Inside a spindle housing, two angular-contact bearings sit in one straight 42 mm bore. This part keeps their outer rings apart.

1. Bearings 20 × 42 × 12 mm, facing sides 36 mm apart; each outer ring's end face spans 27.6 to 42 mm in diameter.
2. A rotating spacer of 26 mm outside diameter runs through the middle. It is 36 mm long and grows by 12 µm per metre and kelvin.
3. The two spacers' lengths may differ by 0.002 mm at most, from 15 to 30 °C, to keep the bearings' preload.
4. The part is pushed into the aluminium housing by hand and must not jam or push the bearings off centre.
5. A plate clamps the outer rings and this part endways; nothing here turns.

Make 30 a year.

The housing's bore already centres the bearings, so this ring should only set their distance. Its outside is 41.9 mm, 0.1 mm under the bore, and it slides in freely.

A 36 mm bore leaves a wall just under 3 mm, which bears on the outer part of the bearing rings. It also stands 5 mm clear of the rotating spacer all round. Starting from steel tube avoids boring most of a solid bar into chips.

Steel grows at the same rate as the inner spacer, so temperature does not alter the preload. Aluminium, at about 23 µm per metre and kelvin, would differ by 36 mm × 11 × 10⁻⁶ × 15 = 0.006 mm over the range, three times the limit.

The ends are ground in one pass with those of the inner spacer, which makes the lengths equal without measuring each to a micrometre. The two are then kept together. All edges have a 0.4 mm chamfer.

CAD program (CadQuery, mm):

```python
"""Outer spacer."""

import cadquery as cq

LEAD_IN = 0.4  # chamfer on all the ring's edges
SPINDLE_BEARING, SPINDLE_SPAN = (20, 42, 12), 36  # 7004, a pair back to back
OUTER_SPACER_BORE = 36

result = (
    cq.Workplane("XY")
    .circle((SPINDLE_BEARING[1] - 0.1) / 2)
    .circle(OUTER_SPACER_BORE / 2)
    .extrude(SPINDLE_SPAN)
    .faces("<Z or >Z")
    .edges()
    .chamfer(LEAD_IN)
)
```
